This is the removable jaw of a quick bar clamp; users shift it by hand between the two ends of a 20 x 5 mm bar, which must therefore pass right through. From the axis of the M6 screw that crosses bar and jaw, x toward the work and y up from the bar's centre line, a 6 x 12 mm pin in the bar at x = 27 mm seats it at one end of the bar, a dimple 8 mm across and 1.5 mm high, at x = -28.5 mm on the knob's side, seats it at the other, and a pad with a slot 34.7 x 4.7 mm, 49.5 mm deep, sits with its face rising from (57, 52.5) and leaning 2° toward the work. A 29.8 mm knob bears 6.3 mm from the bar's mid-plane on one side, and a standard nut, 9.78 to 10 mm across flats and 5.2 mm high, sits as far out on the other and must stay in when the screw is removed. The work pushes with 2.26 kN, 79 mm above the bar, sometimes overnight and in the damp; 100,000 a year.

Bending sets the material. The arm is an I-section, 26 mm wide with a 4 mm web and one cross rib, and sees about 36 MPa at its root in plain bending. PA6-GF30 carries that when moist, though the sharp root may see about twice as much and needs an endurance test.

The base would be a solid lump round the bar, so it is cored from below, from both ends and round the nut's boss. Three slides form the socket and all of these pockets but the last.

The socket is narrowest near the screw and flares toward both mouths, so that the loaded jaw lies flat on the bar instead of on an edge. A groove in the mouth on the work side takes the pin.

The nut's hexagon is 10.1 mm across flats, so every nut goes in. Three tapered crush ribs then grip even the smallest one. The knob turns in a 30 mm well with a raised rim.

The part in FreeCAD (millimetres):

```python
"""End jaw."""

import FreeCAD as App
import Part
from FreeCAD import Vector
from math import copysign, cos, degrees, radians, tan

DRAFT, RIB_DRAFT, WALL, WEB = 1, 0.6, 3.5, 4
SLIP, RUN, SIDE_PLAY, GUIDE_PLAY = 0.1, 0.2, 0.3, 0.4  # fits
BAR_H = 20
BAR_T = 5
STOP_PIN_X = 27
STOP_PIN_D = 6
STOP_PIN_L = 12
PAD_T = 12.5
PAD_Y = 52.5
TOE_IN = 2
END_PAD_X = 57
JAW_PLATE_W, JAW_PLATE_T = 35, 5
JAW_PLATE_H = 49.5
JAW_PLATE_R = 7
BARB_Y, BARB_D, BARB_H = 42, 2.4, 0.5  # a bead across each jaw plate snaps into the pad
ARM_Z, ARM_EDGE, POCKET_EDGE = 13, 1, 0.5
BASE = [(-19.5, 25.5, 2), (-25.5, -8, 8), (-20.5, -24, 4), (-5.5, -27, 8), (34, -20, 2), (28.5, 18, 3)]
BASE_Z, RING_D, RING_Z, WELL_D = 15, 35, 18, 30
END_ARM = [(-17, 22), (24.5, 17), (28.5, 46.5, 4), (51, 63), (52, 95.5), (-1.5, 66.5, 5)]
END_POCKETS = [[(-13, 23, 1), (21.5, 17.5, 1), (26, 47, 1), (0.5, 62.5, 0.8)], [(1.5, 65.5, 0.8), (28, 50, 2), (50, 66, 1), (51, 91.5, 1)]]
SOCKET_Z, SKIN_Z, FIN_Z = 6.3, 12, 3.4
SOCKET_WAIST_X, SOCKET_LAND, MOUTH_DRAFT = 6, 13, 1.3  # the socket's mouths flare, so that the loaded jaw lies flat on the bar
X, Y, Z = Vector(1, 0, 0), Vector(0, 1, 0), Vector(0, 0, 1)
ORIGIN = Vector(0, 0, 0)
# the sides from which the base is cored
BELOW = App.Placement(ORIGIN, App.Rotation(X, -Z, Y))
AHEAD = App.Placement(ORIGIN, App.Rotation(Y, Z, X))
BEHIND = App.Placement(ORIGIN, App.Rotation(Y, -Z, -X))
BASE_POCKETS = [(-4, 30.5, 1.5, SKIN_Z, -14.7), (-30, -8.5, SOCKET_Z, SKIN_Z, -9), (-30, -8.5, -FIN_Z, FIN_Z, -13.5)]  # from, to, z0, z1, floor
FRONT_POCKETS = [(-5.5, 21, SOCKET_Z, SKIN_Z, -11), (14, 21, BAR_T / 2, SKIN_Z, -11)]  # a fin stays over the bar
REAR_POCKETS = [(-10, -7, SOCKET_Z, SKIN_Z, -12), (-8, 8, 9.8, SKIN_Z, -12), (7, 15.5, SOCKET_Z, SKIN_Z, -12), (13, 15, -FIN_Z, FIN_Z, -12)]
BACK_POCKET = [(-8, 13.5, 1), (9, 13.5, 1), (9, 18.5, 1), (-8, 21, 1)]
NUT_AF, NUT_H, NUT_BOSS_D, NUT_BOSS_H = 10, 5.2, 18, 6.5  # ISO 4032 M6, pressed into a hexagon
CRUSH_AF, CRUSH_D, CRUSH_TAPER = 9.5, 1.2, 2.5  # three tapered crush ribs grip the nut, which may be as small as 9.78 across flats
THREAD = 6
HOUSING_Z = 16.5


def strip(x0, x1, y0, y1):
    """A rectangular outline."""
    return [(x0, y0), (x1, y0), (x1, y1), (x0, y1)]


def disc(centre, d):
    """A round outline: a single point with its radius."""
    return [(*centre, d / 2)]


def outline(points, z, grow=0):
    """The edges of an outline at z, larger by grow all round. Sharp corners stay sharp."""
    bends = []
    for before, point, after in zip(points[-1:] + points[:-1], points, points[1:] + points[:1]):
        a = Vector(point[0] - before[0], point[1] - before[1], 0).normalize()
        b = Vector(after[0] - point[0], after[1] - point[1], 0).normalize()
        turn = a.cross(b).z
        corner = Vector(point[0], point[1], z) + (a - b) * (grow / turn)
        if len(point) == 3:
            r = point[2] + copysign(1, turn) * grow
            half = a.getAngle(b) / 2
            reach = r * tan(half)
            middle = corner + (b - a).normalize() * (r / cos(half) - r)
            bends.append((corner - a * reach, middle, corner + b * reach))
        else:
            bends.append((corner,))
    edges = []
    for bend, following in zip(bends, bends[1:] + bends[:1]):
        if len(bend) == 3:
            edges.append(Part.Arc(*bend).toShape())
        edges.append(Part.LineSegment(bend[-1], following[0]).toShape())
    return edges


def bore(d, z0, z1):
    """A straight hole or peg."""
    return Part.makeCylinder(d / 2, abs(z1 - z0), Vector(0, 0, min(z0, z1)))


def drafted(first, last):
    """The solid between two outlines, with flat sides and conical corners."""
    faces = [Part.Face(Part.Wire(first)), Part.Face(Part.Wire(last))]
    for e0, e1 in zip(first, last):
        a0, b0 = [v.Point for v in e0.Vertexes]
        a1, b1 = [v.Point for v in e1.Vertexes]
        if isinstance(e0.Curve, Part.Circle):
            angle = degrees(e0.LastParameter - e0.FirstParameter)
            faces.append(Part.LineSegment(a0, a1).toShape().revolve(e0.Curve.Center, e0.Curve.Axis, angle))
        else:
            faces.append(Part.Face(Part.makePolygon([a0, b0, b1, a1, a0])))
    return Part.Solid(Part.Shell(faces))


def slab(shape, z0, z1, edge=0, lean=DRAFT):
    """An outline, drawn from z0 to z1. It narrows that way by the draft, and its last edge is rounded.
    It has its nominal size at z = 0."""
    way = 1 if z1 > z0 else -1
    slope = way * tan(radians(lean))
    if len(shape) == 1:
        x, y, r = shape[0]
        solid = Part.makeCone(r - z0 * slope, r - z1 * slope, abs(z1 - z0), Vector(x, y, z0), Vector(0, 0, way))
    else:
        solid = drafted(outline(shape, z0, -z0 * slope), outline(shape, z1, -z1 * slope))
    if edge:
        last = [e for e in solid.Edges if all(abs(v.Z - z1) < 1e-5 for v in e.Vertexes)]
        solid = solid.makeFillet(edge, last)
    return solid


def both(shape, z, edge=0, lean=DRAFT):
    """A slab to each side of the parting."""
    half = slab(shape, 0, z, edge, lean)
    return half.fuse(half.mirror(ORIGIN, Z))


def rib(shape, z0, z1):
    """A slab with the smaller draft, for the cores."""
    return slab(shape, z0, z1, lean=RIB_DRAFT)


def wedge(x, w, h, x0, x1, lean=RIB_DRAFT):
    """A core along the bar, w by h at x, that narrows from x0 to x1."""
    way = 1 if x1 > x0 else -1
    core = slab(strip(-h / 2, h / 2, -w / 2, w / 2), way * (x0 - x), way * (x1 - x), lean=lean)
    return core.rotated(ORIGIN, Y, way * 90).translated(Vector(x, 0, 0))


def barb():
    return both(disc(((JAW_PLATE_T - BARB_D) / 2 + BARB_H, BARB_Y), BARB_D), ARM_Z, lean=RIB_DRAFT)


def jaw_plate():
    plate = both(strip(-JAW_PLATE_T / 2, JAW_PLATE_T / 2, 0, JAW_PLATE_H), JAW_PLATE_W / 2, lean=RIB_DRAFT)
    ends = [
        e
        for e in plate.Edges
        if abs(e.CenterOfMass.z) > JAW_PLATE_W / 2 - 0.01 and e.CenterOfMass.y > JAW_PLATE_H - 1
    ]
    return plate.makeFillet(JAW_PLATE_R, ends).fuse(barb())


def base_pockets(rows, side):
    """The pockets that core out the end jaw's base from one side, clear of the knob's well."""
    cores = []
    for *sizes, floor in rows:
        core = rib(strip(*sizes), -40, floor)
        cores += [core, core.mirror(ORIGIN, Y)]
    cores = cores[0].multiFuse(cores[1:])
    cores.Placement = side
    for way in (1, -1):
        cores = cores.cut(bore(WELL_D + 2 * WALL, way * (SOCKET_Z - 3), way * BASE_Z))
    return cores


def back_pockets():
    """The far side of the end jaw's base is cored round the nut's boss."""
    crush_rib = slab(disc((0, 0), CRUSH_D), 0, -NUT_H, lean=CRUSH_TAPER)
    nut_r = (NUT_AF + SLIP) / cos(radians(30)) / 2
    corners = [App.Rotation(Z, 60 * i).multVec(Vector(nut_r, 0, 0)) + Vector(0, 0, -BASE_Z) for i in range(6)]
    nut = Part.Face(Part.makePolygon(corners + corners[:1])).extrude(Vector(0, 0, BASE_Z - SOCKET_Z))
    cores = (
        slab(disc((0, 0), WELL_D), -RING_Z, -SOCKET_Z, 1)
        .fuse(rib(BACK_POCKET, -RING_Z, BASE_Z - WALL))
        .cut(slab(disc((0, 0), NUT_BOSS_D), 0, -SOCKET_Z - NUT_BOSS_H))
        .cut(rib(disc((0, 0), RING_D), RING_Z, SOCKET_Z - WALL))
        .fuse(nut)
    )
    for angle in (90, 210, 330):
        placed = crush_rib.translated(Vector((CRUSH_AF + CRUSH_D) / 2, 0, -SOCKET_Z)).rotated(ORIGIN, Z, angle)
        cores = cores.cut(placed)
    return cores


def socket(mouth):
    """One end of the end jaw's socket, from its waist to x = mouth."""
    knee = SOCKET_WAIST_X + (SOCKET_LAND if mouth > 0 else -SOCKET_LAND)
    w, h, flare = BAR_H + RUN, BAR_T + GUIDE_PLAY, 2 * SOCKET_LAND * tan(radians(RIB_DRAFT))
    return wedge(SOCKET_WAIST_X, w, h, knee, SOCKET_WAIST_X).fuse(wedge(knee, w + flare, h + flare, mouth, knee, MOUTH_DRAFT))


def pin_groove(mouth):
    """The stop pin's way into the socket. Its end seats the jaw."""
    end = STOP_PIN_X - STOP_PIN_D / 2 - RUN
    return wedge(end, STOP_PIN_D + 2 * SIDE_PLAY, STOP_PIN_L + 2 * SIDE_PLAY, mouth, end)


jaw = both(END_ARM, ARM_Z, ARM_EDGE)
for pocket in END_POCKETS:
    core = slab(pocket, HOUSING_Z, WEB / 2, POCKET_EDGE)
    jaw = jaw.cut(core).cut(core.mirror(ORIGIN, Z))

seated_plate = (
    jaw_plate()
    .translated(Vector(-PAD_T / 2, 0, 0))
    .rotated(ORIGIN, Z, -TOE_IN)
    .translated(Vector(END_PAD_X, PAD_Y, 0))
)
ring = Part.makeCone(RING_D / 2, WELL_D / 2 + 1.2, RING_Z - BASE_Z, Vector(0, 0, BASE_Z))
jaw = jaw.fuse(both(BASE, BASE_Z, 1)).fuse(seated_plate).fuse(ring)

jaw = jaw.cut(slab(disc((0, 0), WELL_D), RING_Z, SOCKET_Z, 1)).cut(back_pockets())
for rows, side in ((BASE_POCKETS, BELOW), (FRONT_POCKETS, AHEAD), (REAR_POCKETS, BEHIND)):
    jaw = jaw.cut(base_pockets(rows, side))
jaw = jaw.cut(socket(-30)).cut(socket(40)).cut(pin_groove(40)).cut(bore(THREAD + RUN, -BASE_Z, BASE_Z))

result = jaw.removeSplitter()
Part.show(result)
```
